- Covers the air outlet of a floor-drying blower, keeping fingers from the wheel while a wide jet passes.
- Datum: the middle of the outlet's lower sill.
- Opening: 334 mm wide and 101 mm high, in a 3 mm housing wall that leans by 1°. The housing splits along the opening's top edge, and its upper half closes last.
- Behind the wall, three ribs stand 3.1 mm from its inner face, at -84, +1 and +86 mm along the sill. They back the area below the sill and above the opening.
- A hand may push inward with 150 N.
- No way through for a 12 mm finger; as little blockage as possible.
- Damp air, continuous running.
- Needed: 20,000 a year.

The housing closes last along the top edge, so this part can drop in behind the wall and be trapped without screws. A 2.5 mm flange fills the space between wall and ribs with 0.6 mm of play in all. It overlaps the sill by 3.5 mm and the other edges by nearly 8 mm.

PP, injection moulded, is enough in damp air. The grid has 8 x 12 cells of about 10 x 25 mm. The short side stops the finger, and the long side keeps the slats few; about 240 cm² stays free.

The slats are about 2 mm thick and 14 mm deep, so they are thin to the air and stiff against a push. Three upright slats share 150 N over 100 mm and see about 21 MPa as simple beams, before the cross slats help.

All cells taper by 1° one way, so one core forms them.

The model, in FreeCAD:

```python
"""Outlet grille. Built on its flange, with x up from the sill and z outward."""

import math

import FreeCAD as App
import Part
from FreeCAD import Vector

WALL = 3
DRAFT = 1
PLAY = 0.3
OUTLET_LOW, OUTLET_HIGH, SILL = -148, 186, -101
FLANGE, FLANGE_T, LOUVRE_DEPTH, ROWS, COLUMNS, SLAT = 8, 2.5, 14, 8, 12, 2


def rounded(x0, x1, y0, y1, radius, z):
    """A rectangular wire with rounded corners at height z."""
    left, right, bottom, top = x0 + radius, x1 - radius, y0 + radius, y1 - radius
    up = Vector(0, 0, 1)
    return Part.Wire([
        Part.makeLine(Vector(left, y0, z), Vector(right, y0, z)),
        Part.makeCircle(radius, Vector(right, bottom, z), up, 270, 360),
        Part.makeLine(Vector(x1, bottom, z), Vector(x1, top, z)),
        Part.makeCircle(radius, Vector(right, top, z), up, 0, 90),
        Part.makeLine(Vector(right, y1, z), Vector(left, y1, z)),
        Part.makeCircle(radius, Vector(left, top, z), up, 90, 180),
        Part.makeLine(Vector(x0, top, z), Vector(x0, bottom, z)),
        Part.makeCircle(radius, Vector(left, bottom, z), up, 180, 270),
    ])


def drafted(x0, x1, y0, y1, radius, start, end):
    """A prism with rounded corners that narrows by DRAFT from start to end, and has the given size at start."""
    inset = abs(end - start) * math.tan(math.radians(DRAFT))
    return Part.makeLoft(
        [
            rounded(x0, x1, y0, y1, radius, start),
            rounded(x0 + inset, x1 - inset, y0 + inset, y1 - inset, radius - inset, end),
        ],
        True,  # solid
        True,  # ruled
    )


high, wide = -SILL - PLAY, OUTLET_HIGH - OUTLET_LOW - 2 * PLAY
row, column = (high - 2 * WALL + SLAT) / ROWS, (wide - 2 * WALL + SLAT) / COLUMNS

# a cell has its nominal size at z = 0 and is wider at its inner end
grow = (LOUVRE_DEPTH - WALL) * math.tan(math.radians(DRAFT))
cell_x, cell_y = (row - SLAT) / 2 + grow, (column - SLAT) / 2 + grow
cell = drafted(-cell_x, cell_x, -cell_y, cell_y, 1.5 + grow, WALL - LOUVRE_DEPTH, WALL)
cells = [
    cell.translated(Vector(high / 2 + (i - (ROWS - 1) / 2) * row, (j - (COLUMNS - 1) / 2) * column, 0))
    for i in range(ROWS)
    for j in range(COLUMNS)
]

grille = drafted(-3.5, high + FLANGE, -wide / 2 - FLANGE, wide / 2 + FLANGE, 2, 0, -FLANGE_T)
for end in (WALL, WALL - LOUVRE_DEPTH):
    grille = grille.fuse(drafted(0, high, -wide / 2, wide / 2, 1, 0, end))

result = grille.removeSplitter().cut(cells)
Part.show(result)
```
